Please design the stand that carries a 32 kg petrol engine on a mower deck, 300 a year.

Datum is the crankshaft, which lies lengthwise and level. The deck's top is 195 mm below it and the engine's feet are 133 mm below it. The feet take four M10 bolts, 90 mm apart along the shaft and 196 mm across, centred under it. The bolts go in from below, through 26 mm socket holes in the deck, so keep the space over those holes free.

The belts pull the shaft sideways with about 1,000 N, and rough ground triples the engine's weight. The deck is only 3 mm sheet. A 6 mm plate, welded on from below, backs it from the right as far as under the shaft, and ends 20 mm ahead of the front bolts. The deck also stiffens at its left edge, where it folds down into a skirt; its flat top ends 189 mm left of the shaft.

The gap between deck and feet is 195 − 133 = 62 mm. A single U of 5 mm S235, laser-cut and folded twice, fills it: 170 mm along the shaft and 230 mm across.

Which way the legs face matters most. They stand across the shaft, so the sideways pull of the belts lies in their plane, where a plate is stiff. Turned the other way, the same pull would bend both legs over their thin side. Their inner faces are 35 mm from the bolts' axes, which leaves a socket free to pass.

The 3 mm deck should not carry the engine's jolts in its soft middle. The front leg stands 15 mm ahead of the 6 mm plate, on bare sheet. It therefore runs on 70 mm to the left, tapering from 48 to 6 mm high, and ends 4 mm short of the deck's fold. The skirt then takes part of the load. The bolt holes are 11 mm, and the legs are welded to the deck.

The model, in FreeCAD:

```python
"""Engine bed.

The origin is the middle of its top, 133 mm under the crankshaft; x runs forward along the shaft, y to the left, z up.
DECK_TOP, BED_TOP, BED_X, CRANKSHAFT (y, z) and ENGINE_BOLTS (x, y) are places on the whole mower.
"""

import FreeCAD as App
import Part
from FreeCAD import Vector

CLEAR = {3: 3.2, 4: 4.5, 6: 6.6, 8: 9, 10: 11, 12: 13, 16: 17}
DECK_TOP = 165
CRANKSHAFT = (170, 360)
BED_TOP = 227
BED_T = 5
BED_X = (-30, 140)
BED_W = 230
BED_EAR, BED_EAR_H, TOE_H = 70, 48, 6  # the front leg runs on to the skirt, which carries its end
ENGINE_BOLTS = [(x, CRANKSHAFT[0] + y) for x in (10, 100) for y in (-98, 98)]


def rounded_block(width, length, bottom, top, radius):
    """A block centred in x and y, its top edges along y rounded."""
    block = Part.makeBox(width, length, top - bottom, Vector(-width / 2, -length / 2, bottom))
    edges = [e for e in block.Edges
             if abs(e.CenterOfMass.z - top) < 1e-6 and abs(e.CenterOfMass.y) < 1e-6]
    return block.makeFillet(radius, edges)


def channel(width, height, t, length):
    """An upturned U along y, its top at z = 0."""
    outside = rounded_block(width, length, -height, 0, 2 * t)
    inside = rounded_block(width - 2 * t, length + 2, -height - 1, -t, t)
    return outside.cut(inside)


width, foot, end = BED_X[1] - BED_X[0], DECK_TOP - BED_TOP, BED_W / 2
bed = channel(width, -foot, BED_T, BED_W)

corners = [(end, foot), (end + BED_EAR, foot), (end + BED_EAR, foot + TOE_H), (end, foot + BED_EAR_H)]
outline = Part.makePolygon([Vector(width / 2, y, z) for y, z in corners + corners[:1]])
ear = Part.Face(outline).extrude(Vector(-BED_T, 0, 0))
bed = bed.fuse(ear).removeSplitter()

holes = [Part.makeCylinder(CLEAR[10] / 2, BED_T + 2,
                           Vector(x - sum(BED_X) / 2, y - CRANKSHAFT[0], -BED_T - 1))
         for x, y in ENGINE_BOLTS]

result = bed.cut(holes)
Part.show(result)
```
